Please design the long side member of a robot station's deck frame. The frame measures 1,730 x 480 outside. Short end members, cut from whatever section you choose, close it flush. Take the rear outer corner as datum.

The frame rests on two cross members, each 152.4 wide and flush with one end. A 4.76 steel deck plate lies on top. The robot's lift stands between the side members, about 720 from the rear, and puts up to 6.2 kN on one of them.

Under each side member hangs a pallet sensor, 225 from the rear end and 25.4 in from the outside. It has two M4 screws, 40 apart along the member. There is a left and a right side member in each station, so 400 pieces a year. Indoors.

Bending decides the section. Between the cross members' centres the span is 1,578, and 6.2 kN at 646 from one support gives 2.4 kNm. A 101.6 x 50.8 x 4.76 tube on edge has a section modulus of about 32,000 mm³, so it sees about 75 MPa without help from the deck plate. S235 carries that and welds easily.

The tube is sawn at 45° at both ends, 1,730 long outside and 1,628 inside. Mitred to the end members, it leaves no open tube ends to cap.

The sensor's M4 threads go straight through the lower wall, nearly seven turns deep. I drill a pair at 225 from each end. One part then serves left and right, turned end for end, and the unused pair costs two small holes.

CAD program (build123d, mm):

```python
"""Deck rail.

The origin is in the middle of the tube, with z up and the long outer side toward -y. The frame's rear outer corner
lies at x = -865, y = -25.4 on one side member, and at x = 865, y = -25.4 on the other, which is turned end for end.
DECK_REAR, DECK_FRONT and SENSOR_X count from the robot's base axis, 765 from the frame's rear.
"""

from collections import namedtuple
from math import radians, tan
from build123d import *

TUBE_WALL = 4.76
TUBE_CORNER = 9.5
DECK_REAR = -765
DECK_FRONT = 965
DECK_TUBE_W, DECK_TUBE_H = 50.8, 101.6
DECK_L, DECK_X = DECK_FRONT - DECK_REAR, (DECK_FRONT + DECK_REAR) / 2
SENSOR_X = -540
PITCH = {3: 0.5, 4: 0.7, 5: 0.8, 6: 1, 8: 1.25, 10: 1.5, 12: 1.75, 14: 2, 16: 2, 20: 1.5, 22: 1, 32: 1.5, 36: 1.5}
CORE = {3: 2.5, 4: 3.3, 5: 4.2, 6: 5, 8: 6.8, 10: 8.5, 12: 10.2, 14: 12, 16: 14, 20: 18.5, 32: 30.5, 36: 34.5}
UP = (0, 0, 1)
Hole = namedtuple("Hole", "at along d depth tap thread sink ream blind", defaults=(0, 0, 0, False, False))


def tapped(at, along, m, thread, through=False):
    """A tapped hole; a blind one is drilled three pitches deeper than its thread."""
    return Hole(at, along, CORE[m], thread if through else thread + 3 * PITCH[m], m, thread, blind=not through)


def revolved(profile, at=Plane.XY):
    """The solid that an (r, z) outline sweeps about the z axis of a plane."""
    return at * Solid.revolve(Face(Wire.make_polygon([(r, 0, z) for r, z in profile])), 360, Axis.Z)


def bores(holes):
    """The room that each hole takes, threads at their major diameter."""
    rooms = []
    for h in holes:
        r, mouth = h.d / 2, (h.tap or h.d) / 2
        side = [(h.sink / 2, -1), (h.sink / 2, 0), (mouth, h.sink / 2 - mouth)] if h.sink else [(mouth, -0.01)]
        if h.tap and h.blind:
            side += [(mouth, h.thread), (r, h.thread), (r, h.depth)]
        else:
            side += [(mouth, h.depth)]
        rooms.append(revolved([(0, side[0][1]), *side, (0, h.depth + h.blind * r * tan(radians(31)))], Plane(h.at, z_dir=h.along)))
    return rooms


SENSOR_SCREW_PITCH = 40
deck_rail_holes = [tapped((x * (SENSOR_X - DECK_X) + k * SENSOR_SCREW_PITCH / 2, 0, -DECK_TUBE_H / 2), UP, 4, TUBE_WALL, True) for x in (-1, 1) for k in (-1, 1)]
w = DECK_TUBE_W
h = DECK_TUBE_H
length = DECK_L
holes = deck_rail_holes
mitred = True
wall = TUBE_WALL
corner = TUBE_CORNER

with BuildPart() as piece:
    with BuildSketch(Plane.YZ):
        RectangleRounded(w, h, corner)
        RectangleRounded(w - 2 * wall, h - 2 * wall, corner - wall, mode=Mode.SUBTRACT)
    extrude(amount=length / 2, both=True)
    if mitred:
        with BuildSketch():
            Polygon((-length / 2 - 1, -w / 2 - 1), (length / 2 + 1, -w / 2 - 1), (length / 2 - w - 1, w / 2 + 1), (w + 1 - length / 2, w / 2 + 1), align=None)
        extrude(amount=h, both=True, mode=Mode.INTERSECT)
    if holes:
        add(bores(holes), mode=Mode.SUBTRACT)

result = piece.part
```
